A quadcopter of up to 3.5 kg lands on its belly on grass and grit, and this part takes the ground under the nose, where about 19 N rests on it. It sits against the underside of a floor plate whose edge reaches y -83.2 at the nose and x ±19.8 at the sides of the nose (±24.5 further back, at the arms), measured from the aircraft's centre, and shares the two M3 screws at (±16, -68.5), which come from below with heads 5.7 mm across and 1.65 mm high. Other screw heads of the same height stand out from the floor plate further back and must stay off the ground; 20,000 are needed a year.

The other screw heads stand 1.65 mm below the floor plate, so a spacer under the nose has to lift them. I make it 2.5 mm thick. The nose then rests on this part's own two screw heads, and with the tail held up as far, the others clear flat ground by 2.5 mm.

It is one piece, with a pad round each screw and a bridge across the nose, so it can't turn on its screws. The outline stands 1.6 mm ahead of the floor plate and 0.7 mm outside it at the nose, and so meets a low stone there before that plate does. A stone that passes 20.5 to 24.5 mm from the centre line misses this part, and can still strike the plate at the arms. It is cheap to change when it is scuffed.

The material is 7075-T6, blanked and black anodised; it is hard enough to resist dents. The 3.2 mm holes keep 2.9 mm of metal to the outer edge, and the screw heads lie wholly on the pads.

The part in CadQuery (millimetres):

```python
"""Front lip."""

import cadquery as cq

SIDES = (1, -1)
PLATE_T = 2.5
M3_HOLE = 3.2
FRONT_POST = (16, -68.5)
FRONT_LIP_EDGE = [(4.5, -83, 2), (10.5, -85, 2), (17.5, -79.5, 10), (20.5, -71.5, 8), (20.5, -65, 3), (17, -61, 2), (11.5, -64, 2), (9, -75, 4)]


def rounded_plate(corners, thickness):
    """A plate through corners (x, y, radius)."""
    body = cq.Workplane("XY").polyline([(x, y) for x, y, _ in corners]).close().extrude(thickness)
    for x, y, radius in corners:
        corner = cq.selectors.NearestToPointSelector((x, y, thickness / 2))
        body = body.edges("|Z").edges(corner).fillet(radius)
    return body


def whole(half):
    """The corners of both halves of an outline."""
    return [*half, *[(-c[0], *c[1:]) for c in reversed(half)]]


def pair(point):
    return [(s * point[0], point[1]) for s in SIDES]


edge = FRONT_LIP_EDGE
post = FRONT_POST

plate = (
    rounded_plate(whole(edge), PLATE_T)
    .faces(">Z")
    .workplane(origin=(0, 0, 0))
    .pushPoints(pair(post))
    .hole(M3_HOLE)
)

result = plate
```
